This half of a robot's forearm housing guides a sliding tube. Datum: elbow axis on the split plane; X to the wrist, Y up, Z depth.

- Mating half's outline (X, Y): (−248, 172), (−248, 38), (−176, −64), (300, −64), (300, 64), (146, 64), (84, 172). M5 threads: (250, ±57.3), (160, 57.3), (100, −57.3), (−90, −57.3), (−170, −56), (−241.3, 60), (−240, 164), (−40, 165.3), (78, 164.5). 6 mm dowels: (205, −57.3), (−170, 165.3).
- Tube: 88.9 high, 50.8 deep, centred on Y 0, Z 27.4. Pads need 6.1, 10 mm pegs, at X 268: above, below, and behind at Y ±25.
- Screw bulkhead, back at Z 58.9: M6 threads at X −164, Y −11 and 40; thrust 3.5 kN.
- Front collar: M6 at Y ±57.2, Z 46; 6 mm dowels at Z 24.
- Top camera: M5 at X −145, −63, Z 15.5.
- Front slope: three M12 sockets, Z 30.

The upper pad takes 2.15 kN. Outdoors; 40 yearly.

Four of the tube's pads and the screw's bulkhead sit in this half, so I mill it from one block of 6061-T6, with the channel and its fittings cut from the same datum.

The shell is 65 mm deep. Its pocket stops at 58.9 mm, where the rear pads and the bulkhead bear, and leaves a 6.1 mm floor. Above and below the tube the walls are 13.45 mm. Taken as a cantilever from the floor, 60 mm wide, the wall at the upper pad sees 2,150 × 31.5 / 1,809 = 37 MPa. The 6.1 mm floor that it springs from is the weaker section: to the middle of its thickness the same strip sees 2,150 × 34.55 / 372 = 200 MPa, against a yield of 240 MPa. That leaves little to spare, so the tube is loaded only once the wall's rim is screwed to the other half, which props it.

That wall also holds the joint's screws. Their heads sit 45 mm down from the outside, so M5 × 30 screws reach the other half, and about 2 mm of metal stays on each side of the 9.5 mm head bores.

One dowel enters a round hole and the other a slot, since the halves are drilled apart. The pocket runs out through the front for the tube.

The model, in FreeCAD:

```python
"""Far shell. The channel in which the tube slides.

x and y start at the elbow's axis, as in the brief. The split plane lies at z = -138, and the brief's depth Z runs from it toward -z.
"""

import math
import FreeCAD as App
import Part
from FreeCAD import Vector


def grid(xs, ys):
    return [(x, y) for x in xs for y in ys]


PITCH = {3: 0.5, 4: 0.7, 5: 0.8, 6: 1, 8: 1.25, 10: 1.5, 12: 1.75}
CLEAR = {3: 3.4, 4: 4.5, 5: 5.5, 6: 6.6, 8: 9, 10: 11}
CAP_HEAD = {3: 5.5, 4: 7, 5: 8.5, 6: 10, 8: 13, 10: 16}
DOWEL_FIT = 0.02
DOWEL_SLOT = 1  # a slot is this much longer than its dowel, along the line to the other dowel
LAMP_THREAD = 12
NEAR_FACE = -52
SPLIT = -138
FAR_FACE = -203
BEAM, HUMP_TOP, HUMP_REAR, HUMP_KNEE, HUMP_HEEL, HUMP_FRONT = 64, 172, -248, 38, -176, (84, 146)
SEAM_X = 300
TUBE_H = 88.9
TUBE_W = 50.8
TUBE_Z = SPLIT - 2 - TUBE_W / 2
GUIDE_PAD_T = 6
PEG_D = 10
PAD_PLAY = 0.1
PADS_X = (268, 390)
PADS_Y = (-25, 25)
CHANNEL_Y, CHANNEL_Z = TUBE_H / 2 + GUIDE_PAD_T + PAD_PLAY, TUBE_W / 2 + GUIDE_PAD_T + PAD_PLAY
SHELL_WALL = BEAM - CHANNEL_Y
SHELL_SCREWS = [(250, 57.3), (250, -57.3), (160, 57.3), (100, -57.3), (-90, -57.3), (-170, -56), (-241.3, 60), (-240, 164), (-40, 165.3), (78, 164.5)]
SHELL_DOWELS = [(205, -57.3), (-170, 165.3)]
COLLAR_SCREWS, COLLAR_DOWELS = grid((-57.2, 57.2), (-68, -184)), grid((-57.2, 57.2), [-162])  # Y, Z
BULKHEAD_SCREWS = [(-164, -11), (-164, 40)]
ELBOW_HEAD_X, HEAD_SCREWS, HEAD_PORT = -104, grid((-41, 41), (-26, 26)), (0, -14)
HUMP_SOCKETS = grid((-26, 4, 34), (-92, -168))  # along the slope, Z


def facing(origin, out, across):
    """A frame at origin whose z points along out and whose x along across."""
    z, x = Vector(*out), Vector(*across)
    return App.Placement(Vector(*origin), App.Rotation(x, z.cross(x), z, "ZXY"))


def point(frame, x, y):
    return frame.multVec(Vector(x, y, 0))


def top(z):
    return App.Placement(Vector(0, 0, z), App.Rotation())


def under(z):
    """A frame on a face that looks down; spots keep their x and y when passed through flipped()."""
    return App.Placement(Vector(0, 0, z), App.Rotation(Vector(1, 0, 0), 180))


def flipped(spots):
    return [(x, -y) for x, y in spots]


def outline(*corners):
    """A face through corners (x, y) or (x, y, radius)."""
    points = [Vector(c[0], c[1], 0) for c in corners]
    bends = []
    for i, corner in enumerate(corners):
        here = points[i]
        if len(corner) == 2:
            bends.append([here])
            continue
        radius = corner[2]
        back = (points[i - 1] - here).normalize()
        ahead = (points[(i + 1) % len(points)] - here).normalize()
        half = back.getAngle(ahead) / 2
        reach = radius / math.tan(half)
        middle = here + (back + ahead).normalize() * (radius / math.sin(half) - radius)
        bends.append([here + back * reach, middle, here + ahead * reach])
    edges = []
    for i, bend in enumerate(bends):
        edges.append(Part.LineSegment(bends[i - 1][-1], bend[0]).toShape())
        if len(bend) == 3:
            edges.append(Part.Arc(*bend).toShape())
    return Part.Face(Part.Wire(edges))


def pad(face, z0, z1):
    """Extrudes a face from z0 to z1."""
    return face.translated(Vector(0, 0, z0)).extrude(Vector(0, 0, z1 - z0))


def bored(frame, spots, *wall):
    """Holes that enter a frame's plane; wall lists (diameter, depth) from the mouth inward."""
    holes = []
    for (d0, depth0), (d1, depth1) in zip(wall, wall[1:]):
        if depth0 == depth1:
            continue
        start, inward = Vector(0, 0, -depth0), Vector(0, 0, -1)
        if d0 == d1:
            piece = Part.makeCylinder(d0 / 2, depth1 - depth0, start, inward)
        else:
            piece = Part.makeCone(d0 / 2, d1 / 2, depth1 - depth0, start, inward)
        for x, y in spots:
            place = frame * App.Placement(Vector(x, y, 0), App.Rotation())
            holes.append(piece.transformed(place.toMatrix()))
    return holes


def drilled(frame, spots, d, depth):
    return bored(frame, spots, (d, 0), (d, depth))


def reamed(frame, spots, d, depth):
    """A blind dowel hole, with the pilot drill's point under it."""
    return bored(frame, spots, (d, 0), (d, depth), (0, depth + 0.3 * d))


def hole_and_slot(frame, spots, d, depth):
    """Takes two dowels that stand in another piece: a reamed hole locates on the first, and a slot that points at it clocks on the second."""
    (x0, y0), (x1, y1) = spots
    r = (d + DOWEL_FIT) / 2
    a = (d + DOWEL_SLOT) / 2 - r
    wire = Part.Wire([
        Part.LineSegment(Vector(-a, -r, 0), Vector(a, -r, 0)).toShape(),
        Part.Arc(Vector(a, -r, 0), Vector(a + r, 0, 0), Vector(a, r, 0)).toShape(),
        Part.LineSegment(Vector(a, r, 0), Vector(-a, r, 0)).toShape(),
        Part.Arc(Vector(-a, r, 0), Vector(-a - r, 0, 0), Vector(-a, -r, 0)).toShape(),
    ])
    angle = math.degrees(math.atan2(y1 - y0, x1 - x0))
    place = frame * App.Placement(Vector(x1, y1, 0), App.Rotation(Vector(0, 0, 1), angle))
    slot = pad(Part.Face(wire), -depth, 0).transformed(place.toMatrix())
    return reamed(frame, spots[:1], d, depth) + [slot]


def tapped(frame, spots, d, depth, run_out=2):
    """A blind thread, drilled deeper by its run-out, in pitches."""
    core, floor = round(d - PITCH[d], 1), depth + run_out * PITCH[d]
    return bored(frame, spots, (d, 0), (d, depth), (core, depth), (core, floor), (0, floor + 0.3 * core))


def counterbored(frame, spots, d, sink, depth):
    return bored(frame, spots, (CAP_HEAD[d] + 1, 0), (CAP_HEAD[d] + 1, sink), (CLEAR[d], sink), (CLEAR[d], depth))


def countersunk(frame, spots, d, depth):
    return bored(frame, spots, (2.24 * d, 0), (CLEAR[d], (2.24 * d - CLEAR[d]) / 2), (CLEAR[d], depth))


def across(x):
    """A plane across the forearm that looks ahead; its spots are (Y, Z)."""
    return facing((x, 0, 0), (1, 0, 0), (0, 1, 0))


def housing_shape():
    return outline((HUMP_REAR, HUMP_TOP, 3), (HUMP_REAR, HUMP_KNEE, 20), (HUMP_HEEL, -BEAM, 12), (SEAM_X, -BEAM), (SEAM_X, BEAM), (HUMP_FRONT[1], BEAM, 10), (HUMP_FRONT[0], HUMP_TOP, 6))


def housing_room(front):
    rear, high = HUMP_REAR + SHELL_WALL, HUMP_TOP - SHELL_WALL
    return outline((rear, high, 10), (rear, HUMP_KNEE + 4.3, 10), (HUMP_HEEL + 7, -CHANNEL_Y, 10), (front, -CHANNEL_Y, 10), (front, CHANNEL_Y, 10), (HUMP_FRONT[1] - 7.8, CHANNEL_Y), (HUMP_FRONT[0] - 7.8, high, 10))


def pad_seats(x):
    """Where the pads stand round the tube, each looking at it: top, bottom, and two far and two near, which take its twist."""
    return [facing((x, y * CHANNEL_Y, TUBE_Z), (0, -y, 0), (1, 0, 0)) for y in (1, -1)] + [facing((x, y, TUBE_Z + z * CHANNEL_Z), (0, 0, -z), (1, 0, 0)) for z in (-1, 1) for y in PADS_Y]


ELBOW_HEAD = facing((ELBOW_HEAD_X, HUMP_TOP, (NEAR_FACE + FAR_FACE) / 2), (0, 1, 0), (1, 0, 0))
HUMP_SLOPE = facing((sum(HUMP_FRONT) / 2, (HUMP_TOP + BEAM) / 2, 0), (HUMP_TOP - BEAM, HUMP_FRONT[1] - HUMP_FRONT[0], 0), (HUMP_FRONT[0] - HUMP_FRONT[1], HUMP_TOP - BEAM, 0))


def shell_fittings(z0, z1):
    """The holes for the collar, the camera head and the sockets that fall in one half of the housing."""
    holes = tapped(across(SEAM_X), [s for s in COLLAR_SCREWS if z0 < s[1] < z1], 6, 14)
    holes += drilled(ELBOW_HEAD, [s for s in HEAD_SCREWS if z0 < point(ELBOW_HEAD, *s).z < z1], 5, SHELL_WALL)
    holes += drilled(ELBOW_HEAD, [s for s in [HEAD_PORT] if z0 < point(ELBOW_HEAD, *s).z < z1], 10, SHELL_WALL)
    holes += drilled(HUMP_SLOPE, [s for s in HUMP_SOCKETS if z0 < s[1] < z1], LAMP_THREAD, SHELL_WALL + 1)
    return holes


floor = TUBE_Z - CHANNEL_Z
shell = pad(housing_shape(), FAR_FACE, SPLIT)
shell = shell.cut(pad(housing_room(SEAM_X + 30), floor, SPLIT))

holes = counterbored(under(FAR_FACE), flipped(SHELL_SCREWS), 5, SPLIT - FAR_FACE - 20, SPLIT - FAR_FACE)
holes += countersunk(under(FAR_FACE), flipped(BULKHEAD_SCREWS), 6, floor - FAR_FACE)
holes += hole_and_slot(top(SPLIT), SHELL_DOWELS, 6, 8)
holes += reamed(across(SEAM_X), COLLAR_DOWELS, 6 - DOWEL_FIT, 10)
for seat in pad_seats(PADS_X[0])[:4]:
    holes += drilled(seat, [(0, 0)], PEG_D, SHELL_WALL)
holes += shell_fittings(FAR_FACE, SPLIT)

result = shell.cut(holes).removeSplitter()
Part.show(result)
```
